- Final wheel and output shaft of a servo. z from the case's underside.
- Driven by a PA6-GF30 pinion: 11 teeth, module 0.6, 20°, shift -0.16, centres 11.0, z 23.1 to 27.7. Ratio 26 : 11.
- That pinion's wheel passes above z 27.7, leaving 3.57 mm from this axis. Side walls are 8.3 mm away.
- Bearings: a fixed brass bush below, 8.0 mm outside, z 23.0 to 25.2; one above, 6.0 mm bore, z 31.1 to 33.3.
- Turns a potentiometer shaft from below: 3.0 mm, flatted to 2.2 from z 24.6, ending at z 29.1.
- Fixed shoulders start 113° each side of neutral, which points away from the pinion, from 4.2 mm radius, z 27.7 to 31. Below z 28.9 they reach out to 6.6 mm. They must stop it at ±98°.
- The cover's roof above the wheel is at z 28.9, and at z 31 within 5.0 mm of this axis.
- Horn: 25-tooth spline, 5.9 mm, above z 34.5, with a 2.6 mm thread-forming screw.
- Stall 0.52 N m.
- 200,000 a year.

Wheel, stop and spline must keep their angles to each other, so I mould them as one piece with all three in the same mould half. Acetal runs well on brass. The spline's core sees 16 × 520 / (π × 5.45³ × 0.97) = 17 MPa in torsion, under half of acetal's shear yield of about 37.

The wheel is 16.2 mm across and 4.2 mm thick, leaving 0.2 mm to the walls. It is bored 8.04 mm from below and runs round the lower bush, nearly level with the tooth load. The upper journal is 5.96 mm.

Above the wheel a 6.6 mm collar passes the neighbouring wheel. A 30° lug stands on it, so the shoulders at 113° stop it at 98°. The lug's foot widens to 6.4 mm radius for more contact.

The potentiometer's socket has 0.2 mm of play, taken up by four crush ribs that centre the shaft. The horn's screw has a 2.2 mm pilot, 7 mm deep.

The part in CadQuery (millimetres):

```python
"""Output gear."""

import math
import cadquery as cq

FINE_DRAFT = 0.5
LEAD_IN = 0.3
DECK_UNDER = 18.1
PIN_BOSS_TOP = 19.9
PEDESTAL_TOP = 23.0
PRESSURE_ANGLE = 20.0
BACKLASH = 0.03  # in each of the servo's four meshes; with the bearings' play they leave 1.2 degrees at the output
STAGE_4 = dict(module=0.6, wheel=(26, 0.0, 16.2, 14.0))
END_PLAY, WHEEL_GAP = 0.1, 0.4  # at each thrust face, and between wheels that pass over each other
FIRST_FACE, SECOND_FACE, THIRD_FACE, OUTPUT_FACE = 1.0, 1.3, 3.0, 4.2
FIRST_Z = PIN_BOSS_TOP + END_PLAY
SECOND_Z = FIRST_Z + FIRST_FACE + WHEEL_GAP
OUTPUT_Z = SECOND_Z + SECOND_FACE + WHEEL_GAP
THIRD_WHEEL_Z = OUTPUT_Z + OUTPUT_FACE + WHEEL_GAP
TRAIN_TOP = THIRD_WHEEL_Z + THIRD_FACE
COLLAR_D, COLLAR_PLAY = 6.6, 0.15
LUG_R, LUG_ANGLE, LUG_FOOT_R, LUG_FOOT_H = 4.75, 30.0, 6.4, 1.2
BUSH_BORE, BUSH_D, BUSH_L, BUSH_PLAY = 6.0, 8.0, 2.2, 0.04  # the journal and the bore are sized at the first shots
UPPER_BUSH_Z = 31.1
SPLINE_D, SPLINE_ROOT_D, SPLINE_TEETH, SPLINE_Z, SPLINE_TOP, SPLINE_EDGE = 5.9, 5.45, 25, 34.2, 38.2, 0.5
MOUTH_D, MOUTH_DEPTH = 2.6, 2.0
HORN_PILOT, HORN_PILOT_DEPTH = 2.2, 7.0
POT_SHAFT_D = 3.0
POT_SHAFT_L = 11.0
POT_FLAT = 2.2
SOCKET_PLAY, CRUSH_R, CRUSH_PITCH, CRUSH_ANGLE = 0.2, 0.2, 1.6, 135.0


def lean(height, angle):
    """How far a drafted wall leans over its height."""
    return height * math.tan(math.radians(angle))


def polar(r, degrees):
    return r * math.cos(math.radians(degrees)), r * math.sin(math.radians(degrees))


def level(z):
    return cq.Workplane("XY", origin=(0, 0, z))


def bore(d, depth, lead_in, taper=0.0, flare=0.6):
    """A flat-bottomed hole from z = 0 down, with a lead-in; it narrows by the taper."""
    return (
        cq.Workplane("XZ")
        .polyline([(0, 0), (0, -depth), (d / 2 - lean(depth, taper), -depth), (d / 2, -lead_in), (d / 2 + flare * lead_in, 0)])
        .close()
        .revolve(360, (0, 0), (0, 1))
    )


def sector_outline(r0, r1, start, end, z):
    mid = (start + end) / 2
    return (
        level(z)
        .moveTo(*polar(r0, start))
        .lineTo(*polar(r1, start))
        .threePointArc(polar(r1, mid), polar(r1, end))
        .lineTo(*polar(r0, end))
        .threePointArc(polar(r0, mid), polar(r0, start))
        .close()
    )


def wheel_outline(stage, toward, z):
    """Involute teeth with round roots. The wheel points a gap toward its mate."""
    module, (teeth, shift, tip_d, root_d), alpha = stage["module"], stage["wheel"], math.radians(PRESSURE_ANGLE)
    base, tip, root = module * teeth / 2 * math.cos(alpha), tip_d / 2, root_d / 2
    involute = lambda a: math.tan(a) - a
    half = lambda r: math.degrees((math.pi / 2 + 2 * shift * math.tan(alpha) - BACKLASH / module / 2) / teeth + involute(alpha) - involute(math.acos(min(base / r, 1))))
    foot, pitch = max(base, root + 0.3 * module), 360 / teeth
    middle = foot + 0.45 * (tip - foot)
    outline = level(z).moveTo(*polar(foot, toward + pitch / 2 - half(foot)))
    for k in range(teeth):
        mid = toward + pitch * (k + 0.5)
        outline = (
            outline.threePointArc(polar(middle, mid - half(middle)), polar(tip, mid - half(tip)))
            .lineTo(*polar(tip, mid + half(tip)))
            .threePointArc(polar(middle, mid + half(middle)), polar(foot, mid + half(foot)))
            .threePointArc(polar(root, mid + pitch / 2), polar(foot, mid + pitch - half(foot)))
        )
    return outline.close()


def spline_outline(z):
    pitch = 360 / SPLINE_TEETH
    tooth = ((SPLINE_ROOT_D, -0.42), (SPLINE_D, -0.14), (SPLINE_D, 0.14), (SPLINE_ROOT_D, 0.42))
    return level(z).polyline([polar(d / 2, pitch * (k + part)) for k in range(SPLINE_TEETH) for d, part in tooth]).close()


wheel_top, collar_top, ceiling = OUTPUT_Z + OUTPUT_FACE, UPPER_BUSH_Z - COLLAR_PLAY, PEDESTAL_TOP + BUSH_L + END_PLAY

# Spline with its broken top edge
crown = level(SPLINE_Z).circle(SPLINE_D / 2 + 0.1).extrude(SPLINE_TOP - SPLINE_Z).faces(">Z").edges().chamfer(SPLINE_EDGE)
gear = spline_outline(SPLINE_Z).extrude(SPLINE_TOP - SPLINE_Z).intersect(crown)

# Journal, collar, stop lug and wheel
journal_r = (BUSH_BORE - BUSH_PLAY) / 2
shaft = (
    cq.Workplane("XZ")
    .polyline([
        (0, wheel_top),
        (COLLAR_D / 2, wheel_top),
        (COLLAR_D / 2 - lean(collar_top - wheel_top, FINE_DRAFT), collar_top),
        (journal_r, collar_top),
        (journal_r, SPLINE_Z),
        (0, SPLINE_Z),
    ])
    .close()
    .revolve(360, (0, 0), (0, 1))
)
gear = gear.union(shaft)
for r, height in ((LUG_R, TRAIN_TOP - wheel_top), (LUG_FOOT_R, LUG_FOOT_H)):
    gear = gear.union(sector_outline(COLLAR_D / 2 - 0.5, r, -LUG_ANGLE / 2, LUG_ANGLE / 2, wheel_top).extrude(height))
gear = gear.union(wheel_outline(STAGE_4, 180, OUTPUT_Z).extrude(OUTPUT_FACE))

# From below: the bore that runs on the lower bush, and the socket for the potentiometer, in which four crush ribs centre its shaft and take up the play
bush_bore = bore(BUSH_D + BUSH_PLAY, ceiling - OUTPUT_Z, LEAD_IN).rotate((0, 0, 0), (1, 0, 0), 180).translate((0, 0, OUTPUT_Z))
socket_r = (POT_SHAFT_D + SOCKET_PLAY) / 2
flat_x = POT_FLAT - POT_SHAFT_D / 2 + SOCKET_PLAY / 2  # the shaft's flat is toward +x
ribs = [point for sy in (-1, 1) for point in ((flat_x, sy * CRUSH_PITCH / 2), polar(socket_r, sy * CRUSH_ANGLE))]
socket_outline = (
    cq.Sketch()
    .circle(socket_r)
    .push([(flat_x + POT_SHAFT_D / 2, 0)])
    .rect(POT_SHAFT_D, 2 * POT_SHAFT_D, mode="s")
    .reset()
    .push(ribs)
    .circle(CRUSH_R, mode="s")
    .reset()
)
socket = level(ceiling).placeSketch(socket_outline).extrude(DECK_UNDER + POT_SHAFT_L + WHEEL_GAP - ceiling)
socket_mouth = cq.Solid.makeCone(POT_SHAFT_D / 2 + LEAD_IN, POT_SHAFT_D / 2 - 0.9, 0.7, pnt=cq.Vector(0, 0, ceiling))
gear = gear.cut(bush_bore).cut(socket).cut(socket_mouth)

# Bore for the horn's 2.6 thread-forming screw
horn_mouth = cq.Solid.makeCone(HORN_PILOT / 2 - 0.1, MOUTH_D / 2, MOUTH_DEPTH, pnt=cq.Vector(0, 0, SPLINE_TOP - MOUTH_DEPTH))
horn_bore = bore(HORN_PILOT, HORN_PILOT_DEPTH, LEAD_IN, FINE_DRAFT).translate((0, 0, SPLINE_TOP))
gear = gear.cut(horn_mouth).cut(horn_bore)

result = gear
```
